An exhibition plinth is a light box that drops over a welded steel base. This part runs across the box and carries its top on the base.

Datum: the base plate's upper face (z = 0) and the plinth's centreline (y = 0).
- The top board's underside is at z = 238.
- The two long walls have housings for the part's ends, with floors at y = ±481. The housings are cut to suit its thickness.
- Two of the four in a box stand on steel strips from y = 190 to 280 on each side, the other two on one long strip each.
- Steel stiffeners, 6 mm wide and 45 mm high, cross the first two at y = ±200. The box is lowered over them by hand and must not catch.
- Load: a quarter of the 38 kg box and a visitor's 200 N, about 300 N.
- Indoors, hidden from view.
- Eight a year.

The part is a flat board on edge, so I rout it from 18 mm plywood, 962 by 238 mm, to fill the space between the housings and under the top. Strength does not set the thickness. With 300 N in the middle of the 424 mm between the notches' outer sides, where it rests on the strips, the moment is 31.8 N m, and a section 18 by 238 mm sees under 0.2 MPa.

Two notches let the stiffeners through. Each is 24 mm wide and 53 mm deep, which leaves 9 mm on either side and 8 mm above, enough for two people to lower the box without aiming. The notch corners have an 8 mm radius, which a 12 mm cutter leaves room to follow. The radius starts level with the stiffener's top, so the full width is free all the way up. Nobody sees the part, so it stays unpainted.

The part in FreeCAD (millimetres):

```python
"""Plinth rib, drawn lying flat: x runs across the box (the brief's y), y up from the base plate (the brief's z), and z through the thickness."""

import FreeCAD as App
import Part
from FreeCAD import Vector

ROUTED_R = 4  # half the radius of the notch corners
PLINTH_W = 1000
PLINTH_H = 290
BOARD, RIB_T, HOUSING = 12, 18, 5
BOX_W = PLINTH_W - 2 * BOARD
BOX_TOP = PLINTH_H - BOARD
CROSS_L = BOX_W - 2 * (BOARD - HOUSING)
BASE_Z = 32
BASE_T = 8
STIFFENER_T = 6
STIFFENER_H = 45
STIFFENER_Y = 200
SIGNS = (-1, 1)
RIB_H = BOX_TOP - BASE_Z - BASE_T

rib = Part.makeBox(CROSS_L, RIB_H, RIB_T, Vector(-CROSS_L / 2, 0, 0))

notch_w = 4 * STIFFENER_T
notch_h = STIFFENER_H + 2 * ROUTED_R
notch = Part.makeBox(notch_w, 2 * notch_h, RIB_T, Vector(-notch_w / 2, -notch_h, 0))
upright = [e for e in notch.Edges if e.BoundBox.ZLength > RIB_T / 2]
notch = notch.makeFillet(2 * ROUTED_R, upright)

result = rib.cut([notch.translated(Vector(s * STIFFENER_Y, 0, 0)) for s in SIGNS])
Part.show(result)
```
